In each shank of a walking robot a crank moves the heel through a push-pull rod with a ball joint at each end. The ball centres are 230.2 mm apart. Both joints are bought, with male M8 threads that end 38 mm from the ball centre, and each is locked by a nut 4 mm high whose far face lies 24 mm from that centre. Length must be adjustable when the foot is set square. The rod pulls and pushes with up to 1.6 kN, and moving parts of the shank leave it a clear way 15 mm in diameter. It is in plain view, indoors; 400 are needed a year.

With bought male joints, all that remains is a straight bar with a thread in each end. I saw it from 12 mm bright 7075-T6 bar, face it to 182.2 mm (230.2 less 24 at each end) and tap both ends M8, 17 mm deep, 3 mm more than the joints reach in. The outside needs no machining; it is anodised blue because it shows.

The threads settle the diameter: 12 mm leaves a 2 mm wall round M8 and stays clear of the 15 mm limit. At that wall 1.6 kN gives 25 MPa. Buckling is no concern either, since a 12 mm bar 230 mm long between ball joints holds about 13 kN.

Both threads have the same hand, so length is set by turning a joint before the rod is fitted: half a turn changes it by 0.6 mm. Then the nut locks it.

CAD program (FreeCAD, mm):

```python
"""Long ankle rod."""

import math
import FreeCAD as App
import Part
from FreeCAD import Vector

SHANK = 385
PITCH = {2: 0.4, 2.5: 0.45, 3: 0.5, 4: 0.7, 5: 0.8, 6: 1, 8: 1.25, 10: 1.5}

ANKLE_DRIVES = ((1, 10, -155), (-1, 7, -238))  # the side of each crank, and its y and z
RODS = [math.hypot(y, z + SHANK) for _, y, z in ANKLE_DRIVES]
ROD_END = (20, 20, 24)


def tapped(size, length):
    """Tapped hole: blind with room for the tap."""
    d, p, top = size, PITCH[size], 0.3
    end, core = -length - math.ceil(2 * p), round(d - p, 1)
    thread = Part.makeCylinder(d / 2, top - end, Vector(0, 0, end))
    drill = Part.makeCylinder(core / 2, 2 * p, Vector(0, 0, end - 2 * p))
    tip = Part.makeCone(0, core / 2, 0.3 * core, Vector(0, 0, end - 2 * p - 0.3 * core))
    return thread.multiFuse([drill, tip]).removeSplitter()


centres = RODS[0]

half = centres / 2 - ROD_END[2]
part = Part.makeCylinder(6, 2 * half, Vector(0, 0, -half))
part = part.makeChamfer(0.5, [e for e in part.Edges if isinstance(e.Curve, Part.Circle)])

hole = tapped(8, 14).translated(Vector(0, 0, half))
for angle in (0, 180):
    part = part.cut(hole.rotated(Vector(0, 0, 0), Vector(1, 0, 0), angle))

result = part
Part.show(result)
```
